In a robot vacuum (x right, y forward, z up from the floor, mm) this housing covers the floor roller, 38 across on an axis at y 3, z 18, from x -77 to 71, and lets it float: it hinges at y 64, z 32 in 5.2 seats at x ±66.5, 5° up and down until it meets a floor plate at z 13, whose opening for it ends at y -24 behind. At x -83 it carries a gearcase with a 17 spigot on the roller's axis and screws at y -5.7, z 50.4 and y 28.1, z 31.2; at x 75 to 86, a bearing block 14 square, which slides 6 to the right with the roller to free it from the gearcase before both drop out. Dirt leaves rearward into a fixed opening 48 wide round x 10, z 26 to 45, edged by 4 of pile whose tips curve 90 about the hinge. A guard below hooks on behind at x -55 and 60, 8 wide, and latches at x ±35, 12 wide, y 27.6 to 33.8; 100,000 a year.

So many seats in one light cover call for a moulding; ABS is stiff enough and cheap. The tunnel has a 20.5 mm radius, 1.5 mm clear of the roller, and 2 mm walls. It is open below, so one core fills it.

Two arms, 3 mm thick, reach forward to 5 mm pivot pins moulded in one with them. The dirt outlet is the hard part, because it moves past a fixed seal. Its flange is therefore a piece of a cylinder of 90 mm radius about the hinge, and brushes the pile equally at every angle. The throat is 13 mm high against an opening of 19 mm, so the throat can rise 6 mm before the passage narrows. At the full 5° it rises 7.8 mm, which leaves 11 mm of the passage's height.

Two lugs reach back to y = -27 mm and land on the floor plate after 2.5 mm, which ends the drop at 1.6°. At the left end, fins take the gearcase's screws and an open notch its spigot. Ledges 1.5 mm deep and two windowed plates take the guard's hooks and latches.

The part in CadQuery (millimetres):

```python
"""Roller housing."""

import math
import cadquery as cq

WALL = 2
DRAFT = 0.6
SMALL_HOLE = 2.5
SIDES = (1, -1)  # right, left
R = 160
Z_BASE = 11
PINION = 12
M1 = 0.5
M2 = 0.6
FIRST = 44
IDLER, ROLLER_TEETH = 34, 24  # these follow the first gear; the whole roller train is 7.3 to 1
X_FIRST = M1 * (PINION + FIRST) / 2
IDLER_TURN = -90  # the roller train is bent, so that its motor can rise under the deck
ROLLER_TURN = IDLER_TURN + 4 * 360 / IDLER
IDLER_AT = X_FIRST, -M2 * (PINION + IDLER) / 2
ROLLER_AT = tuple(v + M2 * (IDLER + ROLLER_TEETH) / 2 * f(math.radians(ROLLER_TURN)) for v, f in zip(IDLER_AT, (math.cos, math.sin)))
HEAD_PIVOT = (64, 32)
Z_HEAD = 15.5
HEAD_ARM_X = 62
HEAD_ARM_T = 3
PIVOT_D = 5
PIVOT_X = 66.5
LUG_X, LUG_Y = 74, -27  # the lugs land on the floor of the chassis when the robot is lifted
ROLLER_Y = 3
ROLLER_Z = 18
TUNNEL_R = 20.5
TRAIN_SLOPE = 12
TUNNEL_X0 = -81
TUNNEL_X1 = 80
BLOCK_W = 14
POCKET_X = 93
ROLLER_EARS = [(27.5, 6.8), (-1.6, -19), (38, -21.7)]
SPIGOT_D = 17
THROAT_X = 10
THROAT_W = 48
THROAT_Z0 = 26
THROAT_Z1 = 39
FLANGE_R = 90
FLANGE_W = 62
FLANGE_Y = -22.3
Z_FLANGE = 51
MOUTH_Y = -30.3
HOOK_XS, HOOK_W, HOOK_LEDGE = (-55, 60), 8, 1.5
CLIP_X = 35
CLIP_W = 12
CLIP_Y0 = 27.6
CLIP_Y1 = 33.8
RAMP_Y = 46
Z_BAY = 60.3


def polar(r, bearing):
    return r * math.cos(math.radians(bearing)), r * math.sin(math.radians(bearing))


def block(x0, x1, y0, y1, z0, z1, draft=DRAFT):
    """A rectangle extruded from z0 to z1; the sides lean in toward z1 by the draft."""
    base = cq.Workplane("XY", origin=((x0 + x1) / 2, (y0 + y1) / 2, z0))
    return base.rect(x1 - x0, y1 - y0).extrude(z1 - z0, taper=draft)


ROLLER_CASE = cq.Plane((TUNNEL_X0 - WALL, ROLLER_Y, ROLLER_Z), (0, *polar(-1, TRAIN_SLOPE)), (-1, 0, 0))
ROLLER_FIXINGS = [ROLLER_CASE.toWorldCoords((x - ROLLER_AT[0], y - ROLLER_AT[1])).toTuple()[1:] for x, y in ROLLER_EARS[:2]]


def keel(x, root, *profile, thick):
    """A rib with a profile of (y, z), which thins from its root's level on."""
    ys, far = [y for y, _ in profile], max((z for _, z in profile), key=lambda z: abs(z - root))
    rib = cq.Workplane("YZ", origin=(x, 0, 0)).polyline(profile).close().extrude(thick, both=True)
    return rib.intersect(block(x - thick / 2, x + thick / 2, min(ys) - 1, max(ys) + 1, root, far))


def arch(r, x0, x1):
    legs = (
        cq.Workplane("YZ", origin=(-R, ROLLER_Y, 0))
        .moveTo(-r - 1, 0)
        .lineTo(-r - 1, ROLLER_Z)
        .lineTo(-r, ROLLER_Z)
        .threePointArc((0, ROLLER_Z + r), (r, ROLLER_Z))
        .lineTo(r + 1, ROLLER_Z)
        .lineTo(r + 1, 0)
        .close()
        .extrude(2 * R)
    )
    return legs.intersect(block(x0, x1, ROLLER_Y - r, ROLLER_Y + r, Z_HEAD, Z_BAY))


def throat():
    y0 = ROLLER_Y - 10
    outline = cq.Sketch().rect(THROAT_W, THROAT_Z1 - THROAT_Z0).vertices().fillet(2)
    return (
        cq.Workplane("XZ", origin=(THROAT_X, y0, (THROAT_Z0 + THROAT_Z1) / 2))
        .placeSketch(outline)
        .extrude(y0 - MOUTH_Y, taper=-DRAFT)
    )


def swing(r):
    """All that lies within r of the head's pivot."""
    return cq.Workplane("YZ", origin=(-R, *HEAD_PIVOT)).circle(r).extrude(2 * R)


def spigot_notch():
    r = SPIGOT_D / 2 + 0.1
    return (
        cq.Workplane("YZ", origin=(TUNNEL_X0 - WALL, ROLLER_Y, ROLLER_Z))
        .circle(r)
        .extrude(WALL + 1)
        .union(block(TUNNEL_X0 - WALL, TUNNEL_X0 + 1, ROLLER_Y - r, ROLLER_Y + r, Z_HEAD, ROLLER_Z, 0))
    )


end, outer, top = TUNNEL_X0 - WALL, TUNNEL_R + WALL, Z_HEAD + WALL
rear, front, (pivot_y, pivot_z) = ROLLER_Y - outer, ROLLER_Y + outer, HEAD_PIVOT
arm = (front - 5, Z_HEAD), (pivot_y + 4.5, Z_HEAD), (pivot_y + 4.5, pivot_z + 2), (pivot_y + 2, pivot_z + 4.5), (pivot_y - 3, pivot_z + 4.5), (front + 5, 27), (front - 5, 27)

housing = arch(outer, end - 2, TUNNEL_X1 + WALL)
for y, z in ROLLER_FIXINGS:  # fins for the gearcase
    housing = housing.union(block(end - 2, TUNNEL_X0 + 0.3, y - 7, y + 4.5, Z_HEAD, z + 3.2))
housing = housing.cut(block(-R, end, -R, R, Z_BASE, Z_BAY, 0))
housing = housing.union(block(TUNNEL_X1, POCKET_X + WALL, ROLLER_Y - BLOCK_W / 2 - 2.3, ROLLER_Y + BLOCK_W / 2 + 2.3, Z_HEAD, ROLLER_Z + BLOCK_W / 2 + 2.1))

# throat and its flange
housing = housing.union(block(THROAT_X - THROAT_W / 2 - 2.4, THROAT_X + THROAT_W / 2 + 2.4, FLANGE_Y - 1, ROLLER_Y - 8, Z_HEAD, THROAT_Z1 + 2.2))
flange = block(THROAT_X - FLANGE_W / 2, THROAT_X + FLANGE_W / 2, MOUTH_Y, FLANGE_Y + 0.3, Z_HEAD, Z_FLANGE)
housing = housing.union(flange.intersect(swing(FLANGE_R)))

# arms with their pivots, and lugs that end the drop
for s in SIDES:
    pivot = cq.Workplane("YZ", origin=(s * HEAD_ARM_X, *HEAD_PIVOT)).circle(PIVOT_D / 2).extrude(s * (PIVOT_X + 2 - HEAD_ARM_X))
    housing = (
        housing.union(keel(s * HEAD_ARM_X, Z_HEAD, *arm, thick=HEAD_ARM_T))
        .union(pivot)
        .union(block(s * LUG_X - 3, s * LUG_X + 3, LUG_Y, rear + 1, Z_HEAD, top, 0))
    )

# ledges for the guard's hooks, and plates with windows for its latches
for x in HOOK_XS:
    housing = housing.union(block(x - HOOK_W / 2, x + HOOK_W / 2, rear - HOOK_LEDGE, rear + 1, Z_HEAD, top, 0))
for s in SIDES:
    housing = housing.union(block(s * CLIP_X - CLIP_W, s * CLIP_X + CLIP_W, front - 1, RAMP_Y + 2, Z_HEAD, top, 0))
    housing = housing.cut(block(s * CLIP_X - CLIP_W / 2 - 0.5, s * CLIP_X + CLIP_W / 2 + 0.5, CLIP_Y0 - 0.2, CLIP_Y1 + 0.2, Z_HEAD, top, 0))

housing = housing.cut(arch(TUNNEL_R, TUNNEL_X0, TUNNEL_X1)).cut(throat()).cut(spigot_notch())
housing = housing.cut(block(TUNNEL_X1 - 2, POCKET_X, ROLLER_Y - BLOCK_W / 2 - 0.25, ROLLER_Y + BLOCK_W / 2 + 0.25, Z_HEAD, ROLLER_Z + BLOCK_W / 2 + 0.1))
housing = housing.cut(block(THROAT_X - THROAT_W / 2, THROAT_X + THROAT_W / 2, FLANGE_Y - 0.3, rear, Z_HEAD, THROAT_Z0 - 2.2))
housing = housing.cut(cq.Workplane("YZ", origin=(end, 0, 0)).pushPoints(ROLLER_FIXINGS).circle(SMALL_HOLE / 2).extrude(WALL + 1))

result = housing
```
